Design the outer length of a drone's folding arm; x runs outward and is 0 under the motor's shaft. Its inner end is glued into a hinge socket of 40.4 mm bore from x = -659 to -624, where a 5 mm cross pin at x = -638 leans 6.5 degrees from upright, to the right looking outward. The motor mount has a 40.2 mm bore from x = -48 outward, with M4 side screws at x = -34, and a lamp fills that bore from x = 33. A motor controller is clamped on top around x = -126; two 5.5 mm leads and two thinner ones rise into it there through a 19.6 mm collar. The motor lifts with up to 226 N. Sixty a year, used outdoors.

Lift bends this arm most at the mouth of the hinge socket, 624 mm from the shaft: 226 N × 0.624 m = 141 N m. A 40 mm tube with a 1.5 mm wall has a modulus of 1,683 mm³, so it bears 84 MPa, about a third of what 6061-T6 yields at. It weighs only 0.34 kg, and it bends by about 8 mm at full thrust.

It is sawn 689 mm long and ends at x = 30, 3 mm short of the lamp. The holes are drilled in a jig, because the cross pin's lean sets how level the motor stands:

- 5.1 mm through both walls for the pin;
- 4.2 mm on each side for the mount's screws;
- one 20 mm hole for the leads, in the top wall only. There the moment has fallen to 28 N m, so the tube can spare the metal.

The tube is anodised.

CAD program (CadQuery, mm):

```python
"""Tube side right."""

import math
import cadquery as cq

MOTOR_CIRCLE = 1000
TUBE_D = 40
TUBE_WALL = 1.5
ROOT, STUB, ROLL = (150, -213), 157, 6.5
BAND_X = -39
SOCKET_FLOOR = 21
TUBE_PIN_X = 42
TUBE_PIN_D = 5
MOUNT_TO = 30
MOUNT_PIN_X = -34
ESC_CLAMP_X = -126
ESC_WAY_D = 20

length = math.hypot(MOTOR_CIRCLE - ROOT[0], ROOT[1])
split = STUB - BAND_X
tube_start = split + SOCKET_FLOOR - length

tube = (
    cq.Workplane("YZ", origin=(tube_start, 0, 0))
    .circle(TUBE_D / 2)
    .circle(TUBE_D / 2 - TUBE_WALL)
    .extrude(MOUNT_TO - tube_start)
)

fold_pin = (
    cq.Workplane("XY", origin=(split + TUBE_PIN_X - length, 0, 0))
    .circle((TUBE_PIN_D + 0.1) / 2)
    .extrude(TUBE_D, both=True)
    .rotate((0, 0, 0), (1, 0, 0), ROLL)
)
esc_way = cq.Workplane("XY", origin=(ESC_CLAMP_X, 0, 0)).circle(ESC_WAY_D / 2).extrude(TUBE_D)
mount_pins = cq.Workplane("XZ", origin=(MOUNT_PIN_X, 0, 0)).circle(4.2 / 2).extrude(TUBE_D, both=True)

result = tube.cut(fold_pin).cut(esc_way).cut(mount_pins)
```
